Keep fingers out of the nip where a lift's toothed belt runs over its top pulley; they can get in through slots in the housing above. Distances are from the column's front face and heights from the pulley's axis: the pulley is 42 mm across its flanges and lies 7 to 27 mm out, its screw head ends at 34 mm, and it shifts 4 mm up or down when the belt is tightened, by a vertical M5 screw 11 mm out on the centre line and two screws at 7 mm to each side and 32 mm below the axis, which need a hex key from the front. A plate 40 mm above the axis has two 3.9 mm holes, 7.5 mm to each side and 42 mm out. A moving fork passes 26 mm to each side of the centre line, what moves between its legs comes up to 50 mm below the axis, and a fixed strip stands 52 mm out. 40 a year.

The pulley nearly fills the gap in the moving fork: 21 mm of flange against 26 mm of room on each side. A thin hood fits between them, and at one a robot, 40 a year, I print it in PA12.

The hood is 48 mm wide with 1.8 mm walls. That leaves 1.2 mm to the flanges and 2 mm to the fork. Its front stands 37 mm out, 1.2 mm clear of the pulley's screw head. It reaches down to 42 mm below the axis, so it covers both nips and stays 8 mm above the parts that rise between the fork's legs.

The back and bottom are open for column and belt. An 8 mm slot in the top lets the hood slide on from the front past the tightening screw. Two 5.5 mm holes in the front wall let the hex key through, so the belt can be tightened with the guard in place.

A boss on the front, 12 mm deep, takes two 3.5 mm tapping screws from the plate above.

CAD program (build123d, mm):

```python
"""Idler guard. Keeps a finger that enters the housing's top slots out of the belt's nip.

The column's front face lies at y = 54 and the front is toward -y; the pulley's axis lies at z = 1230.
"""

from build123d import *

COLUMN_Y = (54, 124)
COLUMN_TOP = 1270
SLIDER_SCREWS, JACK_Y = [(x, 1198) for x in (-7, 7)], 43
IDLER_GUARD, IDLER_GUARD_SCREWS, KEY_HOLE = (24, 17, 1188), [(x, 12) for x in (-7.5, 7.5)], 5.5  # the guard's half width, front and foot; holes for the hex keys
PILOT = {2.9: 2.3, 3.5: 2.8}
CUT = Mode.SUBTRACT


def point(axis, along, u, v):
    """The point at `along` on an axis; u, v are the other two coordinates in the order x, y, z."""
    return Vector({"x": (along, u, v), "y": (u, along, v), "z": (u, v, along)}[axis])


def block(x, y, z, mode=Mode.ADD):
    with Locations(tuple(sum(span) / 2 for span in (x, y, z))):
        Box(*(abs(span[1] - span[0]) for span in (x, y, z)), mode=mode)


def both(half):
    return -half, half


def rod(d, axis, a, b, spots=((0, 0),), mode=Mode.ADD):
    with Locations(*[Plane(point(axis, (a + b) / 2, *s), z_dir=point(axis, 1, 0, 0)) for s in spots]):
        Cylinder(d / 2, abs(b - a), mode=mode)


def bore(d, axis, a, b, spots=((0, 0),)):
    rod(d, axis, a, b, spots, CUT)


(half, front, foot), wall = IDLER_GUARD, 1.8
with BuildPart() as guard:
    block(both(half), (front, COLUMN_Y[0]), (foot, COLUMN_TOP))
    block(both(half - wall), (front + wall, COLUMN_Y[0]), (foot, COLUMN_TOP - wall), CUT)
    block(both(4), (JACK_Y - 4, COLUMN_Y[0]), (foot, COLUMN_TOP), CUT)
    block(both(13), (7, front), (COLUMN_TOP - 12, COLUMN_TOP))
    bore(PILOT[3.5], "z", COLUMN_TOP - 12, COLUMN_TOP, IDLER_GUARD_SCREWS)
    bore(KEY_HOLE, "y", front, front + wall, SLIDER_SCREWS)

result = guard.part
```
